A clear plastic hood, 3 kg and 540 mm long, extends each end of a robot's tunnel. Six of these parts hold one hood to the flat end wall.

- Datum: the line where the hood's outer surface meets the wall. The part works outside the hood.
- The hood has a 12 mm hole, 38 mm from the wall. An M5 screw comes through it from inside, on a 10 mm sleeve that needs a flat seat. Nobody can hold a nut outside.
- The 2 mm thick wall has one 4.1 mm hole, 20 mm outward from the hood. The wall goes on for 86 mm.
- Wind puts about 50 N on the part at the screw, square to the hood.
- Sun and rain.
- Yearly number: 600.

Two faces at a right angle call for a small folded bracket. I cut it by laser from 3 mm 5052, fold it once and powder coat it.

The leg along the hood is 52 mm long and 25 wide. An M5 clinch nut sits in a 6.4 mm hole, 38 mm from the wall, so the screw needs no spanner outside. That leaves 14 mm to the tip and keeps the sleeve's seat well away from the bend.

The leg on the wall is 32 mm high, with one 4.1 mm rivet hole at 20 mm. One rivet is enough, because the hood itself stops the cleat from turning.

The wind's 50 N at 38 mm bends the 25 × 3 mm section with 1.9 N m, about 50 MPa. It pulls the rivet with at most 1.9 N m over 12 mm, 160 N. The free corners have a 3 mm radius.

The model, in FreeCAD:

```python
"""Hood cleat."""

import math
import FreeCAD as App
import Part
from FreeCAD import Vector

CLEAT_W = 25
CLEAT_L = 52
CLEAT_H = 32
CLEAT_T = 3
CLEAT_SCREW = 38
CLEAT_RIVET = 20
CLINCH = {4: (5.4, 7.9, 2), 5: (6.4, 8.7, 2), 6: (8.7, 11, 4)}  # shank, body, height
RIVET_HOLE = 4.1

half, knee = CLEAT_W / 2, 2 * CLEAT_T


def point(x, z):
    return Vector(x, -half, z)


def bend(start, end, r):
    """A quarter arc about the knee's axis."""
    middle = knee - r * math.sqrt(0.5)
    return Part.Arc(start, point(middle, middle), end).toShape()


def line(start, end):
    return Part.LineSegment(start, end).toShape()


base_out, base_in = point(knee, 0), point(knee, CLEAT_T)
end_out, end_in = point(CLEAT_L, 0), point(CLEAT_L, CLEAT_T)
wall_out, wall_in = point(0, knee), point(CLEAT_T, knee)
top_out, top_in = point(0, CLEAT_H), point(CLEAT_T, CLEAT_H)

profile = Part.Wire([
    line(base_out, end_out),
    line(end_out, end_in),
    line(end_in, base_in),
    bend(base_in, wall_in, knee - CLEAT_T),
    line(wall_in, top_in),
    line(top_in, top_out),
    line(top_out, wall_out),
    bend(wall_out, base_out, knee),
])
cleat = Part.Face(profile).extrude(Vector(0, CLEAT_W, 0))

# The only edges as long as the sheet is thick are the four free corners
corners = [e for e in cleat.Edges if abs(e.Length - CLEAT_T) < 1e-6]
cleat = cleat.makeFillet(3, corners)

screw = Part.makeCylinder(CLINCH[5][0] / 2, CLEAT_T + 2, Vector(CLEAT_SCREW, 0, -1))
rivet = Part.makeCylinder(RIVET_HOLE / 2, CLEAT_T + 2, Vector(-1, 0, CLEAT_RIVET), Vector(1, 0, 0))

result = cleat.cut(screw).cut(rivet)
Part.show(result)
```
